A motion platform has two triangular frames. At each corner one piece must join two bars and carry the joints of two legs. Six are needed a year.

Datum: on the corner's line of symmetry, level with the bars' tops.

- Bars: 40 mm wide, at 60° to each other. M8 screws stand upright in them at 132.2 mm either side, 40 mm inward, and at 86.0 mm either side, 40 mm outward.
- Each screw clamps this piece between two square-ended 20 mm spacers, whose facing noses are 15.9 mm across and 3 mm long. The lower noses end 16 mm up.
- Leg joints: centres 33.5 mm either side, 72.8 mm outward, 75.9 mm up. Their swivel axes point outward and 45° up.
- Each joint's housing has a 24 mm threaded spigot. Its shoulder seats 59 mm behind the joint centre, and a nut 36 mm across flats goes behind.
- Load: 1,571 N at each joint centre, in any direction.
- Nothing may stand out more than 5 mm past the bars' outer sides.

The joints want a 45° face and the screws want level ones. Extruded 80 × 80 × 10 angle in 6061-T6, laid ridge up, gives the slope with no bending or welding, so I saw it from stock. The ridge is 266 mm long and both ends are mitred at 30° in plan to follow the bars.

Two 24.2 mm holes go square through the outer leg, 67 mm apart and 44 mm from the ridge. Both joints loaded square to their axes bend the wall with 2 × 1,571 × 64 = 201 N m. Across the hole line, 182 mm of metal remains, slightly nicked by two of the screws' seats, which gives about 70 MPa.

A screw clamped on the slope would bend. Level seats are therefore milled from both sides: 20.5 mm across for the spacers' bodies, then 16 mm for their noses. They leave a web 4.5 mm thick in the middle. As the wall slopes, it thins to 0.9 mm under the uphill edge of each upper nose seat and over the downhill edge of each lower one, so the web hangs mainly by its two sides. It is the weakest place and the one to watch in the load test. The screws pass through 8.4 mm holes.

The part in CadQuery (millimetres):

```python
"""Corner angle. The ridge is the x axis; the outer leg lies along y, the inner leg along z.

The origin is the ridge's middle, 65.3 mm above the brief's datum; as fitted, (0, -1, -1) points up.
"""

import math
import cadquery as cq

BAR_RADIUS = 328  # middle of the frame to a bar's centre line
ANGLE_LEG, ANGLE_WALL = 80, 10
ANGLE_LENGTH = 266  # along the ridge
ANGLE_MITRE = 30  # in plan, flush with the bars
RIDGE_RADIUS = 467
BOLT_OFFSET = 40  # corner screws, either side of the ridge
SPACER_LENGTH = 17
SPACER_BORE = 8.4
SPACER_SEAT_D = 20.5
NOSE_SEAT_D, NOSE_SEAT, SEAT_WEB = 16, 2.5, 4.5  # level seats in both sides of the angle, and the metal between them
SLOPE = math.sin(math.radians(45))
ROOF = ANGLE_WALL / SLOPE  # the angle's wall, measured upright
SEAT_DROP = BOLT_OFFSET + (ROOF - SEAT_WEB) / 2  # from the ridge down to the outer seats
JOINT_SPACING = 67
JOINT_DOWN = 44  # from the ridge down the outer slope
SLEEVE_HOLE = 24.2


def slot_x(y):
    """Where the centre line of the bar to the right of a corner crosses the line y; the corner lies at -y."""
    return (BAR_RADIUS + y * math.sin(math.radians(ANGLE_MITRE))) / math.cos(math.radians(ANGLE_MITRE))


BOLTS = [(side * slot_x(y - RIDGE_RADIUS), y) for y in (BOLT_OFFSET, -BOLT_OFFSET) for side in (1, -1)]  # x, and y from the ridge
ROOF_PLANE = cq.Plane(origin=(0, 0, 0), xDir=(1, 0, 0), normal=(0, -1, -1))  # level through the ridge, as the angle is fitted

splay = ANGLE_LEG * math.tan(math.radians(ANGLE_MITRE))
plan = (
    cq.Workplane(ROOF_PLANE)
    .polyline([
        (-ANGLE_LENGTH / 2 + splay, -ANGLE_LEG),
        (ANGLE_LENGTH / 2 - splay, -ANGLE_LEG),
        (ANGLE_LENGTH / 2 + splay, ANGLE_LEG),
        (-ANGLE_LENGTH / 2 - splay, ANGLE_LEG),
    ])
    .close()
    .pushPoints(BOLTS)
    .circle(SPACER_BORE / 2)
    .extrude(ANGLE_LEG, both=True)
)
angle = (
    cq.Workplane("YZ")
    .polyline([
        (0, 0),
        (ANGLE_LEG, 0),
        (ANGLE_LEG, ANGLE_WALL),
        (ANGLE_WALL, ANGLE_WALL),
        (ANGLE_WALL, ANGLE_LEG),
        (0, ANGLE_LEG),
    ])
    .close()
    .extrude(ANGLE_LENGTH, both=True)
    .intersect(plan)
)
for way, floor in ((1, -SEAT_DROP), (-1, -SEAT_DROP - SEAT_WEB)):
    for diameter, step in ((NOSE_SEAT_D, 0), (SPACER_SEAT_D, NOSE_SEAT)):
        angle = angle.cut(
            cq.Workplane(ROOF_PLANE)
            .workplane(offset=floor + way * step)
            .pushPoints(BOLTS)
            .circle(diameter / 2)
            .extrude(way * SPACER_LENGTH)
        )
angle = angle.cut(
    cq.Workplane("XY")
    .pushPoints([(JOINT_SPACING / 2, JOINT_DOWN), (-JOINT_SPACING / 2, JOINT_DOWN)])
    .circle(SLEEVE_HOLE / 2)
    .extrude(ANGLE_WALL)
)

result = angle
```
